The cover closes the resolver room at the back of an AC servo motor, and comes off for service. It has to keep out water jets at up to 127 °C.

It seats on a flat cast face; take that face and the shaft axis as datum. The face is 96.3 mm wide with corners on Ø117.3, and runs from y −48.1 to y +48.5. Its left and right sides each have two grooves, 9 mm wide and 1 mm deep, at y ±22. Its opening is 87 mm wide and runs from y −43.5 to y +41. At each corner it steps in from (43.5, 20.5) through (37, 25) to (26, 36), mirrored to all four. M3 threads lie at (±43.5, ±26.5). In each corner the pocket of a casing screw opens in the face, 18.2 mm by 10.7 mm, centred at (±36.4, ±36.4) with its long side across the diagonal. It leaves a rim 2.3 mm wide beside the opening. The shaft ends 1.5 mm inside the face, so nothing may bulge inward.

The seal is a strip of closed-cell sponge, 3.4 wide and 1.5 thick, which wants to be squeezed by a third. Fitters should not have to look which way up the cover goes. There are 19 mm free behind the face. Build rate: 3,000 a year.

A flat lid needs no casting. I laser-cut it from 4 mm plate of 5052-H32, then mill the groove and the screw holes.

The sponge lies in a groove 4 mm wide and 1 mm deep. It stands 0.5 mm proud, so when the cover meets the casting metal on metal it is squeezed by exactly a third, however hard the screws are pulled. Under the groove 3 mm of plate remain.

The groove follows the opening's edge but passes inside the four screws, with about 0.7 mm of land to their holes, so the screws need no seals. The strip also stays inside the corner pockets, by 0.1 mm. Except at the top, 2.2 mm of its width bear on the face and the other 1.2 mm hang over the opening. At the top it runs as far from the axis as at the bottom, although the opening is lower there. That makes the cover symmetric, and it seals either way up.

The screws are countersunk to Ø6.8 and end flush. The outline follows the casting's sides and corners, with a 0.5 mm chamfer on the outer edge. It runs straight past the side grooves, which it overhangs by 1 mm, and stops 0.4 mm short of the casting's top.

CAD program (CadQuery, mm):

```python
"""Rear cover."""

import math
import cadquery as cq

EDGE = 0.5
BODY_W = 97
BODY_CORNER_D = 118
SHIELD_L = 28
SHIELD_DRAFT = 0.75  # the die wants this much on the outside
COVER_T = 4
GASKET_GROOVE = (4, 1)  # width, depth
GASKET_OUT = 0.5
GASKET_R = 2.5
COVER_SCREWS = [(x, y) for x in (-43.5, 43.5) for y in (-26.5, 26.5)]
COVER_HOLE_D = 3.4
COVER_SINK_D = 6.8
CAVITY_W = 87
CAVITY_CORNER = [(43.5, 20.5), (37, 25), (26, 36)]


def lean(depth, degrees):
    return depth * math.tan(math.radians(degrees))


COVER_INSET = lean(SHIELD_L, SHIELD_DRAFT)


def cavity_outline(inset, corner_r, top):
    """The casting's opening, which steps in round the pockets of the casing screws and the threads for the cover's screws."""
    tower = CAVITY_CORNER[-1][0]
    right = [(tower, -CAVITY_W / 2), *[(x, -y) for x, y in reversed(CAVITY_CORNER)], *CAVITY_CORNER, (tower, top)]
    room = (
        cq.Workplane("XY")
        .polyline([*right, *[(-x, y) for x, y in reversed(right)]])
        .close()
        .offset2D(-inset, "intersection")
        .val()
    )
    return room.fillet2D(corner_r, room.Vertices())


def gasket_path():
    """Runs on the rim of the resolver's room, inside all screw holes and pockets, and is the same at the top as at the bottom."""
    return cavity_outline(-GASKET_OUT, GASKET_R, CAVITY_W / 2)


def gasket_band(width):
    path = gasket_path()
    edges = [*path.offset2D(width / 2), *path.offset2D(-width / 2)]
    return cq.Workplane("XY").newObject(edges).toPending()


cover = (
    cq.Workplane("XY")
    .rect(BODY_W - 2 * COVER_INSET, BODY_W - 2 * COVER_INSET)
    .extrude(-COVER_T)
    .intersect(cq.Workplane("XY").circle(BODY_CORNER_D / 2 - COVER_INSET).extrude(-COVER_T))
    .faces("<Z")
    .edges()
    .chamfer(EDGE)
    .faces("<Z")
    .workplane(origin=(0, 0, -COVER_T))
    .pushPoints(COVER_SCREWS)
    .cskHole(COVER_HOLE_D, COVER_SINK_D, 90)
    .cut(gasket_band(GASKET_GROOVE[0]).extrude(-GASKET_GROOVE[1]))
)

result = cover
```
